Each hull of a small electric catamaran has a 32 mm round lower handle, and a bought thruster must be held on its outboard side. This part is the half between handle and thruster; a cap closes the clamp from inboard with two M4 screws, 24 mm above and below the handle's axis. From that axis, the thruster's flat pad stands 24 mm outboard, with four M3 threads at 19 mm pitch centred 7.5 mm below. A 3 mm rubber liner round the handle wants 0.7 mm of squeeze.

Above, the hull's floor lies 38 mm up, with a cross slot 33.4 mm wide whose bottom is at 45 mm. Thrust is 50 N either way, 74 mm outboard. Ashore the duct also takes 56 N upwards there, and 50 N sideways 56 mm below the axis. The thruster's 6 mm lead needs a clip on the front. Yearly need: 50, for use under water.

A block with a half bore is easy to print in PETG, and 50 a year don't justify a mould. It is printed on the thruster's face, so the screw holes stand upright.

The block is 32 mm long, and its top rises 43.8 mm above the handle to form a horn in the hull's slot. With 0.7 mm of play at each end, the slot's walls take the thrust instead of the rubber. The horn's top stops 1.2 mm below the slot's bottom and blocks a roll. Ashore that moment is 56 x 0.074 + 50 x 0.056 = 6.9 N·m, or about 290 N at the horn's outer edge.

The bore radius is 18.3 mm for the liner. The face stops 1.5 mm short of the handle's middle plane, leaving room for the clamp to close further. The M3 heads sink below the liner onto 3.2 mm of plastic, and pockets hold the M4 nuts. A 3.3 mm pilot hole runs right through, so one part serves both hulls with its clip at the front.

CAD program (CadQuery, mm):

```python
"""Mount saddle. Each half has a horn that stands in the hull's seat: the thruster can be forced neither along the handle nor round it."""

import math

import cadquery as cq

HULL_Z = 162
HANDLE_R, HANDLE_Z = 16, 106
SCOOP_FLOOR = 68
SEAT_DEEP = 7
LEAD_IN = 0.5
M3_CLEAR = 3.4
M4_CLEAR = 4.5
M4_NUT = (7, 5)
NUT_PLAY = 0.2
TAPPING_WELL = 6.2
LINER_T = 3
LINER_SQUEEZE = 0.7
CLAMP_BORE_R = HANDLE_R + LINER_T - LINER_SQUEEZE
STOP_GAP = 1.2
DUCT_R = 48.5
PAD_PITCH = 19
MOUNT_LEN = 32
MOUNT_FACE = 24
MOUNT_EAR = 31
MOUNT_SCREW_Z = 24
CLOSING_GAP = 3  # between the halves, so that the screws take up the scatter and creep of handle, liner and print
PAD_GRIP, MOUNT_NUT_Y = 3.2, 14
MOUNT_CLIP_Y, MOUNT_CLIP_Z, MOUNT_CLIP_PILOT = 8, 32, 3.3  # the screw of the lead's clip
THRUSTER_DROP = HULL_Z - HANDLE_Z - DUCT_R
SEAT_Z = HANDLE_Z - SCOOP_FLOOR + SEAT_DEEP
HORN_Z = SEAT_Z - STOP_GAP


def corners(centre, size):
    return [(centre[0] + i * size[0] / 2, centre[1] + j * size[1] / 2) for i in (-1, 1) for j in (-1, 1)]


outline = [
    (CLOSING_GAP / 2, -MOUNT_EAR),
    (MOUNT_FACE - 2, -MOUNT_EAR),
    (MOUNT_FACE, -MOUNT_EAR + 2),
    (MOUNT_FACE, HORN_Z - LEAD_IN),
    (MOUNT_FACE - LEAD_IN, HORN_Z),
    (CLOSING_GAP / 2 + LEAD_IN, HORN_Z),
    (CLOSING_GAP / 2, HORN_Z - LEAD_IN),
]
mount_screws = [(0, -MOUNT_SCREW_Z), (0, MOUNT_SCREW_Z)]

saddle = (
    cq.Workplane("YZ")
    .polyline(outline)
    .close()
    .moveTo(MOUNT_CLIP_Y, MOUNT_CLIP_Z)  # the lead's clip goes on whichever end faces forward
    .circle(MOUNT_CLIP_PILOT / 2)
    .extrude(MOUNT_LEN / 2, both=True)
    .cut(cq.Workplane("YZ").circle(CLAMP_BORE_R).extrude(MOUNT_LEN / 2, both=True))
)
saddle = (
    saddle.copyWorkplane(cq.Workplane("XZ"))
    .pushPoints(corners((0, -THRUSTER_DROP), (PAD_PITCH, PAD_PITCH)))
    .circle(M3_CLEAR / 2)
    .cutBlind(-MOUNT_FACE)
)
# sinks the heads below the liner
saddle = (
    saddle.copyWorkplane(cq.Workplane("XZ"))
    .pushPoints([(-PAD_PITCH / 2, -THRUSTER_DROP), (PAD_PITCH / 2, -THRUSTER_DROP)])
    .slot2D(PAD_PITCH + TAPPING_WELL, TAPPING_WELL, 90)
    .cutBlind(PAD_GRIP - MOUNT_FACE)
)
saddle = (
    saddle.copyWorkplane(cq.Workplane("XZ"))
    .pushPoints(mount_screws)
    .circle(M4_CLEAR / 2)
    .cutBlind(-MOUNT_FACE)
)
saddle = (
    saddle.copyWorkplane(cq.Workplane("XZ", origin=(0, MOUNT_NUT_Y, 0)))
    .pushPoints(mount_screws)
    .polygon(6, (M4_NUT[0] + NUT_PLAY) / math.cos(math.pi / 6))
    .cutBlind(MOUNT_NUT_Y - MOUNT_FACE)
)

result = saddle
```
